Each lit eye of a robot's face sits behind a smoked visor, and needs a holder that brings a ring of LEDs up close to a clear light guide. Datum: the front face of the visor's black frame, at the centre of the eye's hole. The frame is 3 thick and the hole 30.4 in diameter.

The light guide's back is a flat ring, 38 across with an open hole of 24, and must be held 27 ahead of the datum. The ring is 2 thick, and the two arcs that run on from its front through the visor stand outside a circle of 26.6. The LED ring measures 32 outside and 18 inside, 3.2 high over its LEDs, which should stop about 1 short of the guide. The LEDs are 5 square and sit on a circle of 25. Its leads come from behind through the frame. No light may leak sideways into the visor, where it would show as a glow. There is no load beyond the parts' own few grams. Everything is bonded once and stays. Two eyes a robot: 300 a year.

Distance and darkness are the whole task, so the cup is a plain thick tube in black. It is 38 mm across, like the light guide that is bonded on its end, and 27 mm long.

At the front a recess of 32.6 mm takes the LED ring with 0.3 mm of play all round. It is 4.2 mm deep, so the 3.2 mm ring ends 1 mm short of the guide. Behind it the bore narrows to 26 mm: that leaves a ledge for the ring to be bonded on and a wide way for its leads.

A spigot, 30 mm across and 3 long, drops into the frame's hole and centres the cup, and the shoulder round it sets the height. Its edge is chamfered for easy entry.

I have it sintered in nylon and dyed black. At 300 a year a mould would not pay, and the wall of 2.7 mm round the LEDs keeps the light in at the sides.

In the middle the cup alone would not keep the visor dark. The LEDs reach in to 20 mm across and the guide's hole is 24 mm, so 2 mm of each LED would lie bare under it and shine into the visor. The cup can't close that hole itself, since the LED ring goes in from the front. So I ask the light guide's designer for a black disc, 26 mm across and 0.5 mm thick, bonded over the hole on the guide's front. It lies between the arcs with 0.3 mm of play all round, and has 1 mm of the flat ring to hold on to. That ring is clear too, and would let light out into the visor round the arcs and between their ends: I ask for its front and its rim to be painted black once the disc is on, right up to the arcs. The arcs and the guide's back, where the light goes in, stay clear. The model below is the cup alone, since disc and paint belong on the guide. Until the guide has both, light still leaks into the visor.

The model, in CadQuery:

```python
"""Eye cup."""

import cadquery as cq

LEDGE = 72
FRAME_T = 3
EYE_D = 34
EYE_SEAT = 102
EYE_SPIGOT_D = 30
LED_RING = (32, 18, 3.2)


def turned(points):
    """A solid of revolution about z, from its half section (radius, z)."""
    return cq.Workplane("XZ").polyline(points).close().revolve(360, (0, 0), (0, 1))


top, r, seat, bore, spigot = EYE_SEAT - LEDGE - FRAME_T, EYE_D / 2 + 2, LED_RING[0] / 2 + 0.3, LED_RING[1] / 2 + 4, EYE_SPIGOT_D / 2
floor = top - LED_RING[2] - 1

# Its front stays open for the LED ring; the light guide closes it, once a black disc covers its hole
result = turned([(bore, -FRAME_T), (spigot - 0.5, -FRAME_T), (spigot, 0.5 - FRAME_T), (spigot, 0), (r, 0), (r, top), (seat, top), (seat, floor), (bore, floor)])
```
